This shield bolts a servo motor to its machine and holds the drive-end bearing. Stations run back from the mounting face. Angles run anticlockwise seen from the rear, from 0° at the right to 90° at the top.

- Machine: flange 130 mm square, spigot 110 j6 x 3.5 mm forward, four M8 threads on a 130 mm circle at 45°.
- Lip seal 35 mm outside, stations 16 to 23.
- Bearing 52 mm outside, stations 30 to 45. A 62 mm plate pinches it by 0.2 mm with three M4 screws on a 70 mm circle, at 75° and every 120°. A circlip turns ahead of it, within 33 mm diameter.
- Housing: meets at station 21, bore 105 mm, sealed by a 101 x 2 O-ring. Four M6 tie bolts screw in on a 123 mm circle from 56.5°, up to 10 kN each. A 3 mm pin stands out 5 mm at radius 58.5, 70°.

The winding starts at station 56. Loads: 658 N radial, 451 N thrust, 35.2 Nm. Hot, with splashes outside. 3,000 a year.

The shield must centre the machine, seal, bearing and housing on one axis. It is gravity die cast in A356 and turned from both sides; 3,000 a year repays a permanent die but not much more tooling.

The flange is 9 mm thick at its corners, where the M8 threads are. Four pads, 75 mm wide, run back to station 21 and give the M6 threads their length.

A wall 14.5 mm thick joins the rim to a 62 mm hub, with six ribs behind it. The bearing seat is 51.985 mm, so the outer ring sits tight when cold. Aluminium outgrows steel by 0.005 mm for every 10 K here, so some 30 K of warming uses up that 0.015 mm, and the plate's pinch then holds the ring. The hub ends at station 44.8, which leaves the bearing 0.2 mm proud for its plate. Ahead of the bearing, a 45 mm relief clears the circlip.

The rear step is 104.96 mm across and 7 mm long. Its O-ring groove is 101.7 mm at the floor, so the 2 mm cord is squeezed into 1.65 mm. Most cast walls have 2° of draft.

CAD program (build123d, mm):

```python
"""Front shield."""

import math
from functools import cache
from build123d import *

FRAME = 130
STOCK = 1  # on the machined faces of the castings
DRAFT = 2
LEAD_IN = 0.5
TAP_DRILL = {3: 2.5, 4: 3.3, 6: 5, 8: 6.8}
PITCH = {3: 0.5, 4: 0.7, 6: 1, 8: 1.25, 23: 1}
SPIGOT_D, SPIGOT_H = 110, 3.5
MOUNT_CIRCLE, MOUNT_M, MOUNT_TURN = 130, 8, 45
FLANGE_T, FLANGE_CORNER_D, FLANGE_BLEND, CAST_EDGE = 9, 160, 8, 0.7
PAD_W, PAD_ROOT, PAD_EDGE_R = 75, 2, 1
RECESS_D, RECESS_AT, RECESS_R, RECESS_EDGE = 60, 6, 3.5, 0.8
THROAT_D, THROAT_AT = 40, 15
HOUSING_AT = 21
FIN_TIP = 63
CHANNEL, CHANNEL_R = 41, 8
STEP_D, STEP_L, STEP_PLAY = 105, 7, 0.04  # the centring step in the housing
STEP_BORE = 96
O_GROOVE_D, O_GROOVE_W, O_GROOVE_FROM = 101.7, 2.7, 2
TIE_CIRCLE = 123
TIE_TURN = 56.5
TIE_M = 6
DOWEL_R, DOWEL_TURN, DOWEL_D, DOWEL_L, DOWEL_PLAY = 58.5, 70, 3, 10, 0.1  # a spring pin clocks the shield to the housing
SEAL_AT = 16
SEAL_OD = 35
SEAL_W = 7
SEAL_STOP_D = 33.6
FRONT_BEARING_AT, FRONT_BEARING = 30, (25, 52, 15)
FRONT_SEAT_D = FRONT_BEARING[1] - 0.015  # M6
FRONT_RELIEF_D, FRONT_RELIEF_L = 45, 5  # room for the shaft circlip
FRONT_HUB_D = 62
PLATE_NIP = 0.2
PLATE_CIRCLE, PLATE_TURN, PLATE_M, PLATE_DEEP = 70, 75, 4, 10  # a straight driver passes the rotor
WEB, RIB_T, CAST_R, BOSS_D = 5, 4, 2, 9
FRONT_BEARING_END = FRONT_BEARING_AT + FRONT_BEARING[2]
FRONT_HUB_END = FRONT_BEARING_END - PLATE_NIP


def polar(r, angle):
    return r * math.cos(math.radians(angle)), r * math.sin(math.radians(angle))


def lean(height, angle=DRAFT):
    return height * math.tan(math.radians(angle))


def half_section(points):
    """A half section from corners (radius, z), or (radius, z, fillet), to revolve about z."""
    with BuildSketch(Plane.XZ) as section:
        Polygon(*[p[:2] for p in points], align=None)
        for r, z, radius in (p for p in points if len(p) == 3):
            fillet(section.vertices().sort_by_distance((r, z, 0))[0], radius)
    return section.sketch


def bore_section(wall):
    """The half section of the room inside a wall of (radius, z)."""
    return half_section([(0, wall[0][1]), *wall, (0, wall[-1][1])])


def tapped_hole(m, deep, spare=None):
    """The half section of a blind tapped hole that goes down from z = 0."""
    r, end = TAP_DRILL[m] / 2, deep + (spare or 2 * PITCH[m])
    return half_section([(0, 0), (m / 2, 0), (m / 2, -deep), (r, -deep), (r, -end), (0, -end - lean(r, 20))])


def pin_hole(d, deep):
    """The half section of a blind drilled hole that goes down from z = 0."""
    return half_section([(0, 0), (d / 2 + 0.3, 0), (d / 2, -0.3), (d / 2, -deep), (0, -deep - lean(d / 2, 31))])


def centring_step(face, way):
    """The turned outline of a shield's centring step with its O-ring groove, from its root to its end."""
    r, floor = (STEP_D - STEP_PLAY) / 2, O_GROOVE_D / 2
    steps = [(r, 0), (r, O_GROOVE_FROM), (floor, O_GROOVE_FROM), (floor, O_GROOVE_FROM + O_GROOVE_W), (r, O_GROOVE_FROM + O_GROOVE_W),
             (r, STEP_L - LEAD_IN), (r - LEAD_IN, STEP_L)]
    return [(radius, face + way * z) for radius, z in steps]


DOWEL, SHIELD_DOWEL_HOLE = polar(DOWEL_R, DOWEL_TURN), (DOWEL_D + DOWEL_PLAY, DOWEL_L / 2 + 0.5)
FRONT_BORE = [  # from the hub's end forward to the seal's stop
    (FRONT_SEAT_D / 2 + LEAD_IN, FRONT_HUB_END), (FRONT_SEAT_D / 2, FRONT_HUB_END - 1), (FRONT_SEAT_D / 2, FRONT_BEARING_AT),
    (FRONT_RELIEF_D / 2, FRONT_BEARING_AT), (FRONT_RELIEF_D / 2, FRONT_BEARING_AT - FRONT_RELIEF_L),
    (SEAL_STOP_D / 2, FRONT_BEARING_AT - FRONT_RELIEF_L), (SEAL_STOP_D / 2, SEAL_AT + SEAL_W)]
SEAL_BORE = [  # from the recess back to the seal's stop
    (THROAT_D / 2, RECESS_AT - 1), (THROAT_D / 2, THROAT_AT), (SEAL_OD / 2 + LEAD_IN, THROAT_AT), (SEAL_OD / 2, SEAL_AT),
    (SEAL_OD / 2, SEAL_AT + SEAL_W), (SEAL_STOP_D / 2, SEAL_AT + SEAL_W)]
FLANGE_FACE = [(SPIGOT_D / 2 - LEAD_IN, -SPIGOT_H), (SPIGOT_D / 2, LEAD_IN - SPIGOT_H), (SPIGOT_D / 2, 0)]
RECESS_MOUTH = [(RECESS_D / 2 + RECESS_EDGE, -SPIGOT_H), (RECESS_D / 2 - RECESS_EDGE, 2 * RECESS_EDGE - SPIGOT_H)]


@cache
def front_shield_casting():
    foot, back, step_end, hub_end = -SPIGOT_H - STOCK, HOUSING_AT + STOCK, HOUSING_AT + STEP_L + STOCK, FRONT_HUB_END + STOCK
    hub_r, floor = FRONT_HUB_D / 2 + lean(hub_end - step_end), RECESS_AT + WEB
    with BuildPart() as corner:  # the channel behind each mounting hole; it widens outward from the metal round the tie bolts
        with BuildSketch(Plane.XY.offset(back + 1)) as channel:
            mouth = (PAD_W - CHANNEL, FRAME - CHANNEL)
            Polygon((CHANNEL, CHANNEL), mouth[::-1], (FRAME, FRAME), mouth, align=None)
            fillet(channel.vertices().sort_by_distance((0, 0, 0))[0], CHANNEL_R)
        extrude(amount=FLANGE_T - back - 1, taper=DRAFT)
        fillet(corner.edges().group_by(Axis.Z)[0], PAD_ROOT)
    with BuildPart() as room:  # between hub and centring step, with ribs
        revolve(half_section([(STEP_BORE / 2, step_end), (STEP_BORE / 2 - lean(step_end - floor), floor, CAST_R), (hub_r + lean(step_end - floor), floor, CAST_R),
                              (hub_r, step_end)]), Axis.Z)
        with BuildSketch():
            with PolarLocations(PLATE_CIRCLE / 2 + WEB, 6, PLATE_TURN):
                Rectangle(WEB * 5, RIB_T + 2 * lean(HOUSING_AT))
        extrude(amount=HOUSING_AT, taper=DRAFT, mode=Mode.SUBTRACT)
    with BuildPart() as casting:
        with BuildSketch(Plane.XY.offset(-STOCK)) as outline:
            Rectangle(FRAME, FRAME)
            Circle(FLANGE_CORNER_D / 2, mode=Mode.INTERSECT)
            fillet(outline.vertices(), FLANGE_BLEND)
        extrude(amount=back + STOCK, taper=DRAFT)
        chamfer(casting.edges().group_by(Axis.Z)[0], STOCK + CAST_EDGE)
        with PolarLocations(0, 4):
            add(corner.part, mode=Mode.SUBTRACT)
        pad_edges = casting.edges().filter_by_position(Axis.Z, FLANGE_T + PAD_ROOT, HOUSING_AT)
        fillet([e for e in pad_edges if max(abs(e.center().X), abs(e.center().Y)) > FIN_TIP], PAD_EDGE_R)
        revolve(bore_section([(SPIGOT_D / 2 + STOCK, foot), (SPIGOT_D / 2 + STOCK + lean(SPIGOT_H), -STOCK), (STEP_D / 2 + STOCK + lean(STEP_L), back),
                              (STEP_D / 2 + STOCK, step_end), (hub_r, step_end), (FRONT_HUB_D / 2, hub_end)]), Axis.Z)
        add(room.part, mode=Mode.SUBTRACT)
        with BuildSketch(Plane.XY.offset(hub_end)):  # bosses for the bearing plate
            with PolarLocations(PLATE_CIRCLE / 2 - BOSS_D / 2, 3, PLATE_TURN):
                SlotCenterToCenter(BOSS_D, BOSS_D)
        extrude(amount=floor - 1 - hub_end, taper=-DRAFT)
        throat, seal, relief, seat = (d / 2 - STOCK for d in (THROAT_D, SEAL_STOP_D, FRONT_RELIEF_D, FRONT_BEARING[1]))
        relief_at, seat_at = FRONT_BEARING_AT - FRONT_RELIEF_L + STOCK, FRONT_BEARING_AT + STOCK
        revolve(bore_section([(RECESS_D / 2, foot), (RECESS_D / 2 - lean(RECESS_AT - foot, 3), RECESS_AT, RECESS_R), (throat + 0.2, RECESS_AT),
                              (throat - 0.2, THROAT_AT - STOCK, 0.8), (seal + 0.3, THROAT_AT - STOCK), (seal - 0.2, relief_at), (relief, relief_at, 0.8),
                              (relief + 0.2, seat_at), (seat - 0.8, seat_at, 1.5), (seat, hub_end)]), Axis.Z, mode=Mode.SUBTRACT)
    return casting.part


far, step = FRAME, centring_step(HOUSING_AT, 1)
with BuildPart() as shield:
    add(front_shield_casting())
    revolve(half_section([(0, -SPIGOT_H), *FLANGE_FACE, (far, 0), (far, -FLANGE_T), (0, -FLANGE_T)]), Axis.Z, mode=Mode.SUBTRACT)
    revolve(half_section([(far, HOUSING_AT), *step, (STEP_BORE / 2 - 3, step[-1][1]), (STEP_BORE / 2 - 3, FRONT_HUB_END), (0, FRONT_HUB_END),
                          (0, far), (far, far)]), Axis.Z, mode=Mode.SUBTRACT)
    for wall in (FRONT_BORE, SEAL_BORE, RECESS_MOUTH):
        revolve(bore_section(wall), Axis.Z, mode=Mode.SUBTRACT)
    for circle, turn, m in ((MOUNT_CIRCLE, MOUNT_TURN, MOUNT_M), (TIE_CIRCLE, TIE_TURN, TIE_M)):
        with Locations(*[Location(polar(circle / 2, turn + 90 * k)) * Rot(180, 0, 0) for k in range(4)]):
            CounterSinkHole(m / 2, m / 2 + 0.4, HOUSING_AT + 1, 90)
    screw_hole = revolve(tapped_hole(PLATE_M, PLATE_DEEP), Axis.Z, mode=Mode.PRIVATE)
    dowel_hole = revolve(pin_hole(*SHIELD_DOWEL_HOLE), Axis.Z, mode=Mode.PRIVATE)
    with Locations((0, 0, FRONT_HUB_END)), PolarLocations(PLATE_CIRCLE / 2, 3, PLATE_TURN):
        add(screw_hole, mode=Mode.SUBTRACT)
    with Locations((*DOWEL, HOUSING_AT)):
        add(dowel_hole, mode=Mode.SUBTRACT)

result = shield.part
```
